In a rover's side, a 6005 ball bearing sits in a housing with its outer ring, 47 mm across, flush with the housing's inner face. Something must keep that ring in without touching what turns: the inner ring, and a spacer of 30 mm that passes through. Only the part of the bearing beyond 41 mm diameter may be touched. The housing's flange is 84 mm across and has four M5 clearance holes on a 70 mm circle, at 45° to the upright; the same screws hold housing and retainer, and their heads are 5 mm high. A lever swings across the face 12 mm away. The axial load is about 364 N, when both wheels of that side push sideways at full torque. It works inside the body, sheltered from rain; two are needed a year.

A flat ring does it, cut by laser from 3 mm 5052 sheet and deburred.

The bore is 41 mm, which is as small as the bearing allows. It laps 3 mm over the outer ring all round and leaves 5.5 mm to the turning spacer. The 364 N spread over that lap, 415 mm², at less than 1 MPa.

Outside I match the flange's 84 mm, so the screws clamp metal on metal right out to the edge. The four 5.5 mm holes repeat the flange's pattern, and no extra screws are needed.

The thickness comes from the lever. Sheet and screw heads together take 8 of the 12 mm, and 4 mm stay free for it to swing past.

The part in FreeCAD (millimetres):

```python
"""Bearing retainer."""

import math

import FreeCAD as App
import Part
from FreeCAD import Vector

CLEAR = {3: 3.4, 4: 4.5, 5: 5.5, 6: 6.6}


def polar(r, angle):
    return r * math.cos(math.radians(angle)), r * math.sin(math.radians(angle))


def ring_of(count, pcd, z, first=45, centre=(0, 0)):
    return [Vector(centre[0] + x, centre[1] + y, z) for x, y in (polar(pcd / 2, first + 360 * k / count) for k in range(count))]


def drill(part, d, depth, at):
    """Cuts a pattern of holes, drilled upwards, in the part."""
    tools = [Part.makeCylinder(d / 2, depth + 2, p - Vector(0, 0, 1)) for p in at]
    return part.cut(tools)


LIP_BORE = 41  # a shoulder that touches only a 6005's outer ring
ROCKER_FLANGE = 84
ROCKER_PCD = 70
RETAINER_T = 3


def make_bearing_retainer():
    retainer = Part.makeCylinder(ROCKER_FLANGE / 2, RETAINER_T)
    retainer = drill(retainer, LIP_BORE, RETAINER_T, [Vector(0, 0, 0)])
    return drill(retainer, CLEAR[5], RETAINER_T, ring_of(4, ROCKER_PCD, 0))


result = make_bearing_retainer()
Part.show(result)
```
